This part joins the two front arms of a quadcopter across the inside of its body. Take the datum midway between the two arm seats, with y aft and z up.

The seats' centres lie at x ±37.9 mm. Each faces outward along its arm, 23° forward and 5.5° down. On each seat a 3 mm frame flange and then the arm's root are clamped by two M4 screws, 12 mm either side of the arm's axis, on a line whose top leans 13° aft. Two 3 mm dowels sit 5.5 mm forward of that line and 7.5 mm either side of the axis. A 10 mm cable liner passes through the middle.

The camera mount's two 10 mm spacers land at y -12.2, x ±22, z 10.6, on M3 screws. An 8 mm grommet for its cable goes at x 0, z -8.4.

Each rotor lifts up to 78 N, 444 mm from the centreline. The side frames take the lift itself; the bending is yours. 100 a year.

Both arms lift together, so the bending is the same all the way across: 78 N x (444 - 38) mm = 32 N m. I carry it in an upright web, 40 mm high and 6 mm thick. At its weakest place, through the cable's 8 mm hole, the section modulus is about 1,260 mm³, which gives 25 MPa. 6061-T6 takes that easily.

The web's front face lies at y -12.2, so the camera mount's spacers bear straight on it. At each end the web turns into a 9 mm wall, square to its arm. That is thick enough for the M4 threads and for dowel holes 5 mm deep. The inner corners have a 5 mm radius, which suits a cutter and eases the stress where web and wall meet.

I mill the spar from solid. The seats slope two ways and set the angle of the arms, so they are cut together with their holes. A bent or welded part would need the same machining afterwards.

CAD program (OpenSCAD, mm):

```openscad
// Front spar. Carries the bending from one front arm to the other, and the gimbal.
// The origin lies 1.2 mm forward of the brief's datum and 0.3 mm below it; y is aft and z up, as there.

$fn = 96;
eps = 0.01;

NOSE_Z = 390;
NOSE_LEAN = 3;
CHIN_Z = 292;
CHIN_HOLE = 8;
HINGE = [81, -169, 296];
HEADING = -23;
LEAN = -13;
DROOP = 5.5;
DOWEL_D = 3;
LINER_SEAT = 10.2;
ROOT_FOOT = -44;
ROOT_SCREW = 12;
ROOT_DOWELS = [[-5.5, -7.5], [-5.5, 7.5]];
DOWEL_HOLE = 5;
SPAR_H = 40;
SPAR_WEB = 6;
SPAR_END = 9;
SPAR_R = 5;
SPAR_FACE = 10;
FRAME_T = 3.04;
GIMBAL_SCREW_D = 3;
GIMBAL_SCREW_X = 22;
GIMBAL_SCREW_Z = 311;
ROOT_SCREW_D = 4;

SPAR_SEAT = ROOT_FOOT - FRAME_T;

// Direction of the right arm, and the middle of its end face in the spar's own coordinates
arm = [cos(DROOP) * cos(HEADING), cos(DROOP) * sin(HEADING), -sin(DROOP)];
foot = HINGE + ROOT_FOOT * arm;
seat = HINGE + SPAR_SEAT * arm - [0, foot[1], foot[2]];

// y of the web's outer face in the spar's own coordinates
back = -(SPAR_FACE + 1);

// Seen from above: u along the arm, v along its end wall
u = [cos(HEADING), sin(HEADING)];
v = [-sin(HEADING), cos(HEADING)];

function on_end(along, across = SPAR_FACE + 1) = [seat[0], seat[1]] + along * u + across * v;
function on_end_at(along, y) = on_end(along, (y - on_end(along, 0)[1]) / v[1]);

// Height on the leaning nose, in the spar's own coordinates
function nose_height(z) = NOSE_Z + (z - NOSE_Z) * cos(NOSE_LEAN) - foot[2];

// A cylinder along x
module peg(d, start, end) {
    translate([start, 0, 0])
        rotate([0, 90, 0])
            cylinder(d = d, h = end - start);
}

// Along +z, with the drill's point.
module blind_hole(d, depth) {
    rotate_extrude()
        polygon([[0, -eps], [d / 2, -eps], [d / 2, depth], [0, depth + 0.3 * d]]);
}

// Seen from above: a web with an end wall square to each arm, with stock for the sloping end faces.
module spar_outline() {
    right = [
        on_end_at(2.5, back),
        on_end(2.5),
        on_end(-SPAR_END),
        on_end_at(-SPAR_END, back + SPAR_WEB)
    ];
    left = [for (i = [3:-1:0]) [-right[i][0], right[i][1]]];
    offset(r = -SPAR_R)
        offset(delta = SPAR_R)
            polygon(concat(right, left));
}

// The sloping end face of the right arm, with its liner seat, screws and dowels
module end_cut() {
    translate(seat)
        rotate([LEAN, DROOP, HEADING]) {
            translate([0, -40, -40])
                cube([20, 80, 80]);
            peg(LINER_SEAT, -SPAR_END - 3, 1);
            for (z = [-ROOT_SCREW, ROOT_SCREW])
                translate([0, 0, z])
                    peg(ROOT_SCREW_D, -SPAR_END - 3, 1);
            for (p = ROOT_DOWELS)
                translate([0, p[0], p[1]])
                    rotate([0, -90, 0])
                        blind_hole(DOWEL_D, DOWEL_HOLE);
        }
}

// Through the web from its outer face
module web_hole(x, z, d) {
    translate([x, back, z])
        rotate([90, 0, 0])
            translate([0, 0, -SPAR_WEB - 2])
                cylinder(d = d, h = SPAR_WEB + 2 + eps);
}

difference() {
    linear_extrude(height = SPAR_H, center = true)
        spar_outline();

    for (m = [0, 1])
        mirror([m, 0, 0])
            end_cut();

    // The gimbal's screws, then the payload's lead
    for (side = [1, -1])
        web_hole(side * GIMBAL_SCREW_X, nose_height(GIMBAL_SCREW_Z), GIMBAL_SCREW_D);
    web_hole(0, nose_height(CHIN_Z), CHIN_HOLE);
}
```
